- **Role:** ties the rotor of a drone's lift motor to its two bearings, and centres the propeller hub.
- **Datum:** top face of the rotor's cap, z = 0, up positive.
- **Cap:** 8 mm bore, 7 mm long, down to z = −7. It must sit tight and square on the shaft.
- **Bearings:** two 608, bore 8 mm, at z = −7 to −14 and −22.5 to −29.5, with a loose spacer between them.
- **Lower end:** a 12 mm washer and an M4 screw clamp the inner rings, the spacer and the cap together.
- **Hub:** a plate lies on the cap; its centring hole is 9.5 mm, 4.7 mm deep.
- **Loads:** 110 N of lift pushes the cap upward, at 5,300 rpm. Drive torque goes straight from cap to hub.
- **Setting:** open to water and farm chemicals.
- **Volume:** 5,000 a year.

Lift tries to push the cap off the top, so the shaft has a head there: 9.46 mm across and 2 mm high. With the edge of the cap's bore broken by 0.3 mm, its shoulder has about 12 mm² on the cap, and 110 N makes 9 MPa. The same head is the hub's pilot.

The top 6.5 mm is 8.03 mm across and presses into the cap; the rest is 8 mm for the bearings. The shaft ends at z = −29.2, 0.3 mm inside the lower bearing, so the washer bears on the inner ring and not on the shaft. The M4 thread is 11 mm deep. The wall round it, 37.7 mm², sees only 3 MPa from the lift.

Stainless 420 resists the wet and can be hardened, which keeps the bearing seats from fretting. The shaft is turned and tapped soft, induction hardened on the outside only, then ground to size.

CAD program (FreeCAD, mm):

```python
"""Shaft."""

from math import radians, tan

import FreeCAD as App
import Part
from FreeCAD import Vector

PITCH = {2: 0.4, 2.5: 0.45, 3: 0.5, 4: 0.7}
LEAD_IN = 0.3
SHAFT_D = 8
BEARING_W = 7
LOWER_BEARING_Z = 31
UPPER_BEARING_Z = 46.5
SHAFT_HEAD_D, SHAFT_HEAD_H, SHAFT_PRESS, SHAFT_SHORT, SHAFT_THREAD = 9.5, 2, 0.03, 0.3, 11
SEAT_TOP = UPPER_BEARING_Z + BEARING_W
CAP_TOP = 60.5


def lean(height, angle):
    return height * tan(radians(angle))


def profile(points):
    """A closed outline."""
    corners = [Vector(x, 0, z) for x, z in points]
    return Part.Face(Part.makePolygon(corners + corners[:1]))


def tapped_profile(d, depth, at=0.0):
    """Half section of a blind thread: its depth at the major diameter, three pitches more of the drilled hole, and the drill's point."""
    core, drilled = (d - PITCH[d]) / 2, depth + 3 * PITCH[d]
    return profile([(r, at + z) for r, z in ((0, 0), (d / 2, 0), (d / 2, depth), (core, depth), (core, drilled), (0, drilled + lean(core, 20)))])


SHAFT_L = CAP_TOP - LOWER_BEARING_Z - SHAFT_SHORT


def shaft_outline():
    """From the threaded end up to the head, whose underside is z = 0; the head is the propeller's pilot."""
    journal, seat, head, c = SHAFT_D / 2, (SHAFT_D + SHAFT_PRESS) / 2, SHAFT_HEAD_D / 2 - 0.02, LEAD_IN
    seat_z = SEAT_TOP - CAP_TOP + 0.5
    return [(journal - c, -SHAFT_L), (journal, 0.5 - SHAFT_L), (journal, seat_z), (seat, seat_z), (seat, 0), (head, 0), (head, SHAFT_HEAD_H - 0.5), (head - 0.5, SHAFT_HEAD_H)]


def revolve(face):
    return face.revolve(Vector(0, 0, 0), Vector(0, 0, 1), 360)


shaft = revolve(profile([(0, -SHAFT_L), *shaft_outline(), (0, SHAFT_HEAD_H)]))
shaft = shaft.cut(revolve(tapped_profile(4, SHAFT_THREAD, -SHAFT_L)))

result = shaft
Part.show(result)
```
